We need the piece that bolts a small servo motor to its machine and holds the front bearing and shaft seal. Measure from the mounting face, on the axis, with angles seen from the shaft end.

Ahead of it the machine has a 30 mm H7 recess, 3 mm deep, then a 22 mm clear bore. M4 cap screws come from behind at 135° and 315° on a 46 mm circle.

The bearing, 8 × 19 × 6, lies from 0 to 6 mm behind. A shaft circlip 14 mm across turns just ahead of it, up to 0.8 mm. The lip seal, 17 mm outside and 5 mm wide, starts 1.5 mm ahead.

The 40 mm square frame begins 7 mm behind, with a 36 mm bore. The first 1.1 mm of that bore is 37.2 mm across and holds an O-ring of 0.8 mm cord. Its M3 screws arrive at 45° and 225° on the same circle, and a 2.5 mm dowel at (17.4, 12). The winding leaves room to 8.6 mm behind, and to 9.4 mm outside 32.6 mm diameter.

The bearing brings 112 N across and, with its preload, 60 N along toward the machine or 20 N away from it. Coolant outside; 12,000 a year.

Pilot, nose, bearing boss and ears in one piece suit a die casting at this volume. I use A380, with 0.4 mm of stock on the turned faces.

- **Locating:** the pilot is 30 h7 and 2.5 mm high, so it does not bottom in the recess. The nose is 20 mm across and ends 7 mm out.
- **Bearing:** its seat is 19.02 mm, which leaves a thin bond line. The ring stops on a 1.5 mm web, which takes outward thrust. The bond takes inward thrust, and a groove behind the ring holds a circlip as a safeguard.
- **Web bore:** 15.5 mm clears the 14 mm shaft circlip and lets a tool support the inner ring.
- **Frame joint:** a 35.97 mm spigot, 2.2 mm long, centres the frame. The O-ring seals on it, squeezed from 0.8 to 0.6 mm.
- **Stiffness:** four ribs, 1.9 mm at their thinnest, join the bearing boss to the flange's outer wall.

The mounting ears are 4.5 mm thick, with reliefs behind for the M4 heads. The other two corners keep the full 7 mm for the M3 threads.

The part in CadQuery (millimetres):

```python
"""Front flange."""

from math import asin, cos, degrees, radians, sin, tan
import cadquery as cq

Z_NOSE = 7
Z_FRAME = -7
SIDE = 40
CORNER_R = 1.2
RELIEF_AT, RELIEF_R, RELIEF_EDGE_R = 12.5, 4, 0.8  # clears the 7 mm head of an ISO 4762 M4 in each mounting hole
BOLT_CIRCLE, MOUNT_HOLE = 46, 4.5
MOUNT_ANGLES, TIE_ANGLES = (135, 315), (45, 225)
LEAD_IN = 0.3
STOCK, CAST_R = 0.4, 0.6  # machining stock and the radius in cored corners
DRAFT = 1.5
CORE_DRAFT = 3
M3 = 3
DOWEL_D = 2.5
DOWEL_SEAT = 2.48
DOWEL_DEPTH = 3.3
REAM_STOCK = 0.2
FRAME_DOWEL = (17.4, 12)
EAR = 4.5
EDGE_BREAK = 0.5
PILOT_D, PILOT_H = 30, 2.5
NOSE_D = 20
SEAL_D = 17
Z_SEAL = 1.5
WEB_BORE = 15.5
FRONT_BEARING = (8, 19, 6)  # 698: bore, outside, width
BEARING_BOND = 0.02
CIRCLIP_GROOVE_D = 20
CIRCLIP_GROOVE_W = 1.1
FRONT_BOSS_D, FRONT_BOSS_END = 23.4, -8.3
SPIGOT_H, SPIGOT_WALL, SPIGOT_PLAY = 2.2, 1.5, 0.03
FLANGE_WEB, RIB, RIBS, Z_RIBS = 2.2, 1.6, 4, -7  # the ribs end 1.6 short of the winding
POCKET_R = 1.2
STATOR_D = 36
HALF = SIDE / 2


def polar(radius, angle):
    return radius * cos(radians(angle)), radius * sin(radians(angle))


def lean(height, angle):
    """What a wall of this height moves sideways at this draft."""
    return height * tan(radians(angle))


MOUNT_HOLES = [polar(BOLT_CIRCLE / 2, a) for a in MOUNT_ANGLES]
TIE_HOLES = [polar(BOLT_CIRCLE / 2, a) for a in TIE_ANGLES]


def square_outline():
    """The square of the body, as (x, y, radius, from angle, to angle) of its corners."""
    c = HALF - CORNER_R
    return [(x * c, y * c, CORNER_R, a, a + 90) for x, y, a in ((1, 1, 0), (-1, 1, 90), (-1, -1, 180), (1, -1, 270))]


def relieved_outline():
    """The square of the body, with a relief at the corners of the mounting holes."""
    c, e, r = HALF - CORNER_R, RELIEF_EDGE_R, RELIEF_AT + RELIEF_R
    half = [
        (-c, -c, CORNER_R, 180, 270),
        (RELIEF_AT - e, e - HALF, e, 270, 360),
        (r, -r, RELIEF_R, 180, 90),
        (HALF - e, e - RELIEF_AT, e, 270, 360)]
    return half + [(-x, -y, radius, a + 180, b + 180) for x, y, radius, a, b in half]


def pocket_outline(inner_r, outer_r):
    """The room between two ribs, centred on +X."""
    r, rib_a = POCKET_R, 180 / RIBS
    inner_c, outer_c = inner_r + r, outer_r - r
    inner_a, outer_a = (rib_a - degrees(asin((RIB / 2 + r) / c)) for c in (inner_c, outer_c))
    return [
        (0, 0, outer_r, -outer_a, outer_a),
        (*polar(outer_c, outer_a), r, outer_a, rib_a + 90),
        (*polar(inner_c, inner_a), r, rib_a + 90, inner_a + 180),
        (0, 0, inner_r, inner_a, -inner_a),
        (*polar(inner_c, -inner_a), r, 180 - inner_a, 270 - rib_a),
        (*polar(outer_c, -outer_a), r, 270 - rib_a, 360 - outer_a)]


def inset_wire(arcs, z, inset):
    """An outline of arcs and the lines between them, laid at z and moved inward."""
    runs = []
    for x, y, r, a, b in arcs:
        r = r - inset if b > a else r + inset
        runs.append([cq.Vector(x, y, z) + cq.Vector(*polar(r, t), 0) for t in (a, (a + b) / 2, b)])
    edges = []
    for run, following in zip(runs, runs[1:] + runs[:1]):
        edges.append(cq.Edge.makeThreePointArc(*run))
        if (following[0] - run[2]).Length > 1e-6:
            edges.append(cq.Edge.makeLine(run[2], following[0]))
    return cq.Wire.assembleEdges(edges)


def drafted(arcs, z, height, angle, start=0):
    """A prism on an outline laid at z, which narrows by the draft angle; a negative height goes down."""
    sections = [inset_wire(arcs, z + h, lean(abs(h), angle)) for h in (start, height)]
    return cq.Workplane(obj=cq.Solid.makeLoft(sections, True))


def revolved(*points):
    """A closed outline of (radius, z) points, revolved about Z."""
    return cq.Workplane("XZ").polyline(points).close().revolve(360, (0, 0), (0, 1))


def reamed(d, point=140):
    """A blind dowel hole that goes up from the origin, with the drilled hole running on beyond the reamer."""
    drill_r, drill_depth = (DOWEL_D - REAM_STOCK) / 2, DOWEL_DEPTH + 0.6
    return revolved(
        (0, 0), (d / 2, 0), (d / 2, DOWEL_DEPTH), (drill_r, DOWEL_DEPTH),
        (drill_r, drill_depth), (0, drill_depth + drill_r / tan(radians(point / 2))))


def flange_casting():
    """The front flange with its machining stock and a solid middle; the die parts at the back of the ears."""
    spigot_end = Z_FRAME - SPIGOT_H - STOCK
    pilot_r, nose_r, spigot_r = PILOT_D / 2 + STOCK, NOSE_D / 2 + STOCK, STATOR_D / 2 + STOCK
    pocket_r, pocket_depth = STATOR_D / 2 - SPIGOT_WALL, -FLANGE_WEB - spigot_end
    boss_r, coil_depth = FRONT_BOSS_D / 2, Z_RIBS - spigot_end
    coil_lean = lean(coil_depth, CORE_DRAFT)

    ears = drafted(square_outline(), -EAR, EAR + STOCK, DRAFT).faces(">Z").edges().chamfer(EDGE_BREAK + STOCK)
    body = drafted(relieved_outline(), -EAR, EAR + Z_FRAME - STOCK, DRAFT)
    middle = revolved(
        (0, Z_NOSE + STOCK), (nose_r, Z_NOSE + STOCK), (nose_r + lean(Z_NOSE - PILOT_H, CORE_DRAFT), PILOT_H + STOCK),
        (pilot_r, PILOT_H + STOCK), (pilot_r + lean(PILOT_H, CORE_DRAFT), STOCK), (pilot_r, Z_FRAME - STOCK),
        (spigot_r + lean(SPIGOT_H, CORE_DRAFT), Z_FRAME - STOCK), (spigot_r, spigot_end), (0, spigot_end))
    coil_room = revolved(
        (boss_r, spigot_end), (pocket_r, spigot_end), (pocket_r - coil_lean, Z_RIBS), (boss_r + coil_lean, Z_RIBS))
    casting = ears.union(body).union(middle).cut(coil_room)

    core = drafted(pocket_outline(boss_r, pocket_r), spigot_end, pocket_depth, CORE_DRAFT, start=coil_depth)
    core = core.faces(">Z").edges().fillet(CAST_R)
    for i in range(RIBS):
        casting = casting.cut(core.rotate((0, 0, 0), (0, 0, 1), i * 360 / RIBS), clean=False)
    return casting


def flange_faces():
    """(radius, z) of the turned faces, each run from its open end inward."""
    c, pilot_r, nose_r, seal_r, seat_r = LEAD_IN, PILOT_D / 2 - 0.005, NOSE_D / 2, SEAL_D / 2, (FRONT_BEARING[1] + BEARING_BOND) / 2
    spigot_r, spigot_end, boss_r, web_r = (STATOR_D - SPIGOT_PLAY) / 2, Z_FRAME - SPIGOT_H, FRONT_BOSS_D / 2 + 0.5, WEB_BORE / 2
    return {
        "pilot": [(nose_r - c, Z_NOSE), (nose_r, Z_NOSE - c), (nose_r, PILOT_H), (pilot_r - c, PILOT_H), (pilot_r, PILOT_H - c), (pilot_r, 0)],
        "seal bore": [(seal_r + c, Z_NOSE), (seal_r, Z_NOSE - c), (seal_r, Z_SEAL), (web_r, Z_SEAL)],
        "bearing seat": [(boss_r, spigot_end), (boss_r, FRONT_BOSS_END), (seat_r + c, FRONT_BOSS_END), (seat_r, FRONT_BOSS_END + c), (seat_r, 0), (web_r, 0)],
        "spigot": [(spigot_r - c, spigot_end), (spigot_r, spigot_end + c), (spigot_r, Z_FRAME)]}


faces = flange_faces()
turned = revolved((SIDE, 0), *faces["pilot"][::-1], *faces["seal bore"], *faces["bearing seat"][::-1], *faces["spigot"], (SIDE, Z_FRAME))
circlip_groove = (
    cq.Workplane("XY", origin=(0, 0, -FRONT_BEARING[2]))
    .circle(CIRCLIP_GROOVE_D / 2)
    .extrude(-CIRCLIP_GROOVE_W)
)
flange = flange_casting().intersect(turned, clean=False).cut(circlip_groove, clean=False)
for places, d in ((MOUNT_HOLES, MOUNT_HOLE), (TIE_HOLES, M3)):
    flange = (
        flange.copyWorkplane(cq.Workplane("XY"))
        .pushPoints(places)
        .cskHole(d, d + 2 * LEAD_IN, 90, clean=False)
    )
flange = flange.cut(reamed(DOWEL_SEAT).translate((*FRAME_DOWEL, Z_FRAME)), clean=False)

result = flange
```
